To hold a desk robot's arm to its torso while letting it turn by hand, a pin passes outward through a 7.9 mm hole in the 1.6 mm side wall and turns with the arm. Inside the wall it must hold a foam washer of 8 × 12 mm at 1.4 mm thickness, against 9 N; outside, it enters the arm's socket, 4.6 mm deep and 7.8 mm across, with flats 6.4 mm apart from 0.8 mm inward, and beyond the socket's floor lie 1.6 mm of arm and a captive M2.5 nut. The joint's friction is about 0.03 N m, the only access is from inside the torso, an M2.5 × 12 cap screw with a 4.5 mm head is at hand, and the robots call for 200 pins a year.

The pin has two jobs: to turn with the arm, and to set the foam's squeeze. For the second its shank is 1.4 + 1.6 + 4.6 = 7.6 mm long and bottoms in the socket, so the screw can be drawn tight without crushing the washer.

Two flats, 6.2 mm apart over the last 4.2 mm, carry the joint's 0.03 N m. The screw therefore never has to resist turning and won't work loose as the arm is posed. Above them the shank is round, 7.6 mm across, and turns freely in the wall.

The cap is 12 mm across, as wide as the washer, and 1.6 mm thick. A 4.8 mm counterbore goes through it and 1 mm into the shank, so that the screw's 2.5 mm head disappears.

I print it solid in PLA, cap down. That puts the layers across the shank, their weak direction, but the screw presses them together from under its head to the shank's end. The first millimetre below the cap, a ring of 7.6 mm outside and 4.8 mm inside, gets no such help: there the foam's 9 N pulls on 27 mm², which is 0.3 MPa, and printed PLA holds some 20 MPa between its layers.

The model, in build123d:

```python
"""Shoulder pin. z = 0 is under the cap."""

from build123d import *

play = 0.3
lead = 0.4  # lead-in chamfer
shoulder_pin_d, shoulder_pin_l, shoulder_cap_d, shoulder_cap_t = 7.6, 7.6, 12, 1.6
shoulder_flats = 6.2
shoulder_flats_l = 4.2
shoulder_head_d = 4.5
shoulder_head_sunk = 1
m25_hole = 2.9
STANDING = (Align.CENTER, Align.CENTER, Align.MIN)
HANGING = (Align.CENTER, Align.CENTER, Align.MAX)

with BuildPart() as pin:
    Cylinder(shoulder_cap_d / 2, shoulder_cap_t, align=STANDING)
    chamfer(pin.edges().sort_by(Axis.Z)[-1], lead)
    Cylinder(shoulder_pin_d / 2, shoulder_pin_l, align=HANGING)
    with Locations((0, 0, -shoulder_pin_l)), GridLocations(shoulder_flats + shoulder_pin_d, 0, 2, 1):
        Box(shoulder_pin_d, shoulder_pin_d, shoulder_flats_l, align=STANDING, mode=Mode.SUBTRACT)
    chamfer(pin.edges().group_by(Axis.Z)[0], lead)
    Hole(m25_hole / 2)
    with Locations((0, 0, shoulder_cap_t)):
        Hole((shoulder_head_d + play) / 2, shoulder_cap_t + shoulder_head_sunk)

result = pin.part
```
